- Closes a notch in a plastic hood, round a post and three cables, against spilt and wiped-on liquid.
- Datum: top edge of an upright 12 mm plate; x from its outer face, y from the column axis.
- Notch: x 0 to 60, y 20 to 134; at x 60 it runs into a 52 mm round hole about the post. The hood is 3 mm thick; its top lies 6 mm above the plate's edge and falls away at 3 degrees.
- Post: 50 mm, upright, centre at x 60, y 100. Its shoulder is 12 mm above the plate's edge; 2 mm over that turns a monitor arm, which is taken off before the filler.
- Cables: two of 10 mm and one of 5 mm rise near x 28, y 28 to 40, in a soft split grommet.
- Two M4 threads in the plate's edge at x 6, y 70 and 115.
- It must come off upward, so that the hood can be slid away.
- No load but a hand. 60 a year.

An upright post through a sloping hood gives a shape with two directions and an inside groove. Milling it takes many settings, and a mould can't pay at 60 a year. Printed PA12 makes it in one piece; paint closes the surface.

A body fills the notch with 0.7 mm of play and stands on the plate's edge, where two sunk M4 screws hold it. On top a 2 mm flange laps 8 mm over the hood, parallel to its slope, with 1 mm left for pressed foam.

Round the post stands a collar with a 50.5 mm bore. Its groove is 53 mm wide and squeezes a 2 mm O-ring by about a quarter. The collar's foot is level while the flange falls away, so it starts 4 mm above the plate's edge, which sinks it 0.3 mm into the flange even on the low side. With a foot 1.5 mm higher, a slot of up to 1.2 mm would stay open there, below the O-ring, and let liquid in.

The cables get one opening of 28 x 26 mm with a 3 mm rim. The rim ends about 10 mm above the hood, so that liquid runs past and not in. Its foot is level too, and is sunk about 0.5 mm into the flange on the low side; 1.5 mm higher, it would hang up to 1 mm clear there and let liquid run under it.

CAD program (CadQuery, mm):

```python
"""Hood filler. x and y run from the column axis, z from the floor: the plate's outer face is at x = 10, its top edge at z = 1175."""

import math
import cadquery as cq

SWING_Z = 1085
CLEAR = {2.5: 2.9, 3: 3.4, 4: 4.5, 5: 5.5, 6: 6.6, 8: 9, 10: 11, 12: 13.5}
SKIN = 3
PED_LEFT = 10
PED_TOP = 1181
PED_DRAFT = 3
HOOD_R = 94
PLATE = 12
HOOD_NOTCH = (20, 134)
FILLER_SCREW_Y = (70, 115)
FILLER_LAP, FILLER_GASKET, FILLER_FLANGE = 8, 1, 2  # the filler laps over the shell on a gasket, and seals on the post
HARNESS_WAY = (24, 52, 23, 49)
HARNESS_RIM = 1190
POST_AT = (70, 100)
POST_TOP = 1187
POST_D = 50


def tan(a):
    return math.tan(math.radians(a))


def slab(x0, x1, y0, y1, z0, z1):
    return cq.Workplane("XY", origin=(x0, y0, z0)).box(x1 - x0, y1 - y0, z1 - z0, centered=False)


PLATE_INSET = SKIN + PLATE * tan(PED_DRAFT) + 0.4
PLATE_TOP = SWING_Z + HOOD_R - PLATE_INSET
FILLER_SCREWS = [(PED_LEFT + PLATE / 2, y) for y in FILLER_SCREW_Y]


def filler_flange():
    """On the hood's top, from the shell's rim."""
    right = POST_AT[0] - PED_LEFT + POST_D / 2 + 1 + FILLER_LAP
    front, rear = HOOD_NOTCH[0] - FILLER_LAP, HOOD_NOTCH[1] + FILLER_LAP
    return (
        slab(0, right, front, rear, FILLER_GASKET, FILLER_GASKET + FILLER_FLANGE)
        .edges("|Z and >X")
        .fillet(24)
        .rotate((0, 0, 0), (0, 1, 0), PED_DRAFT)
        .translate((PED_LEFT, 0, PED_TOP))
    )


def harness_way(grow, z0, z1):
    left, right, front, rear = HARNESS_WAY
    return slab(left - grow, right + grow, front - grow, rear + grow, z0, z1).edges("|Z").fillet(7 + grow)


right, face = POST_AT[0] - 0.7, PED_LEFT + PLATE
top = PED_TOP - (right - PED_LEFT) * tan(PED_DRAFT)
section = [(PED_LEFT, PLATE_TOP), (face + 8, PLATE_TOP), (right, top - SKIN), (right, top + 2), (PED_LEFT, PED_TOP + 2)]
body = (
    cq.Workplane("XZ", origin=(0, HOOD_NOTCH[1] - 0.7, 0))
    .polyline(section)
    .close()
    .extrude(HOOD_NOTCH[1] - HOOD_NOTCH[0] - 1.4)
)
body = body.union(filler_flange())

# its level foot, like the rim's, is sunk into the flange on the low side
collar = cq.Workplane("XY", origin=(*POST_AT, PED_TOP - 2)).circle((POST_D + 9) / 2).extrude(POST_TOP - PED_TOP + 1.5)
body = body.union(collar).union(harness_way(3, PED_TOP + 0.1, HARNESS_RIM))
body = body.cut(harness_way(0, PLATE_TOP - 10, HARNESS_RIM))

# the post's bore, with a groove for its seal
bore = cq.Workplane("XY", origin=(*POST_AT, POST_TOP)).circle((POST_D + 0.5) / 2).extrude(-20)
groove = cq.Workplane("XY", origin=(*POST_AT, POST_TOP - 2)).circle((POST_D + 3) / 2).extrude(-2.5)
body = body.cut(bore).cut(groove)

# countersunk M4 screws into the plate's top edge
screw_plane = cq.Workplane("XY", origin=(0, 0, PLATE_TOP + 8.5))
body = body.cut(screw_plane.pushPoints(FILLER_SCREWS).circle(9.2 / 2).extrude(1))
body = (
    body.copyWorkplane(cq.Workplane("XY", origin=(0, 0, PLATE_TOP + 8.5)))
    .pushPoints(FILLER_SCREWS)
    .cskHole(CLEAR[4], 2.24 * 4 + 0.2, 90, depth=9)
)

result = body
```
